- This part holds the motor of a robot arm joint behind its gear. Positions are measured backward from its front face; angles start at the side where the next link leaves.
- In front: the gear's fixed ring, with a round step 65 mm across and 1.5 mm high.
- Front motor bearing: 37 mm outside, 7 mm wide, from 3 to 10 mm. It takes the gear's thrust.
- Stator: 68 mm outside, 26 mm long, from 11 mm; glued in. 1.2 Nm, peak 3 Nm; its heat leaves through this part.
- Behind: an end cover at 39 mm, with a step 68 mm across and 1.5 mm high, held by three M3 screws on a 76 mm circle at 60°, 180° and 300°.
- Twelve M4 tie bolts pass through from end to end on a 75 mm circle, the first at 15°.
- The assembled drive slides through an 85 mm bore.
- 60 a year.

Rotor and stator stay concentric only if the front bearing's seat and the stator's bore share an axis. Both open to the rear, so a lathe cuts them in one clamping. 6061 turns well and carries the stator's heat outward.

The outside is 84.8 mm, which leaves 0.1 mm all round in the 85 mm bore. The stator bore is 68.04 mm and runs 2 mm past the stator, so the end cover's step centres in the same bore. The bearing seat is 37.02 mm, a sliding fit for retaining compound, with a 1 mm lip in front. The lip takes the gear's thrust while the joint speeds up; while it brakes, the thrust turns backward and the compound alone holds the bearing. That is a few hundred newtons at most on 810 mm² of seat, under 1 N/mm², which the compound bears easily. A 65.04 mm recess, 2 mm deep, centres the part on the gear.

The tie-bolt holes are 4.5 mm and are drilled from both ends to meet in the middle. They leave only 1.2 mm of wall toward the stator; it carries little, because the bolts clamp the whole ring.

The part in CadQuery (millimetres):

```python
"""Large motor housing. z runs backward along the joint's axis, with the part's front face at z = 56; x points to angle 0."""

import math
import cadquery as cq

FIT = 0.04
CLOSE_FIT = 0.02
LEAD_IN = 0.5
DRILL_POINT = 118
PITCH = 0.5  # M3
TAP_DRILL = 2.5  # M3
CLEARANCE = 4.5  # M4
STACK_START = 15

gear = 85
gear_bore = 65
stack_bolts = (75, 12)  # circle, count
cover_bolts = (76, 3)  # circle, count
front = 56
seat, width = 37, 7  # of the bearing
stator_d, stator_h = 68, 26

bearing_z = front + 3
stator_z = bearing_z + width + 1
motor_end = stator_z + stator_h + 2

outer = gear / 2 - 0.1
stator = (stator_d + FIT) / 2
bore = (gear_bore + FIT) / 2
bearing_r = (seat + CLOSE_FIT) / 2
edge = 0.3

# Half section of (radius, height), with its chamfers
section = [
    (bore + edge, front),
    (outer - LEAD_IN, front),
    (outer, front + LEAD_IN),
    (outer, motor_end - LEAD_IN),
    (outer - LEAD_IN, motor_end),
    (stator + edge, motor_end),
    (stator, motor_end - edge),
    (stator, stator_z),
    (stator - 2, stator_z),
    (stator - 2, bearing_z + width),
    (bearing_r + edge, bearing_z + width),
    (bearing_r, bearing_z + width - edge),
    (bearing_r, bearing_z),
    (seat / 2 - 1.5, bearing_z),
    (seat / 2 - 1.5, front + 2),
    (bore, front + 2),
    (bore, front + edge),
]
body = cq.Workplane("XZ").polyline(section).close().revolve(360, (0, 0, 0), (0, 1, 0))

# The tie bolts go in from behind, right through the housing
body = (
    body.faces(">Z")
    .workplane(origin=(0, 0, motor_end))
    .polarArray(stack_bolts[0] / 2, STACK_START, 360, stack_bolts[1])
    .hole(CLEARANCE)
)

# Blind M3 threads for the end cover, drilled three pitches deeper
thread = 7.5
depth = thread + 3 * PITCH
tip = depth + TAP_DRILL / 2 / math.tan(math.radians(DRILL_POINT / 2))
cutter = (
    cq.Workplane("XZ")
    .polyline([
        (0, 0),
        (3 / 2, 0),
        (3 / 2, -thread),
        (TAP_DRILL / 2, -thread),
        (TAP_DRILL / 2, -depth),
        (0, -tip),
    ])
    .close()
    .revolve(360, (0, 0, 0), (0, 1, 0))
    .val()
)
cover_holes = (
    cq.Workplane("XY", origin=(0, 0, motor_end))
    .polarArray(cover_bolts[0] / 2, 60, 360, cover_bolts[1])
    .eachpoint(lambda loc: cutter.moved(loc), useLocalCoordinates=True)
)

result = body.cut(cover_holes)
```
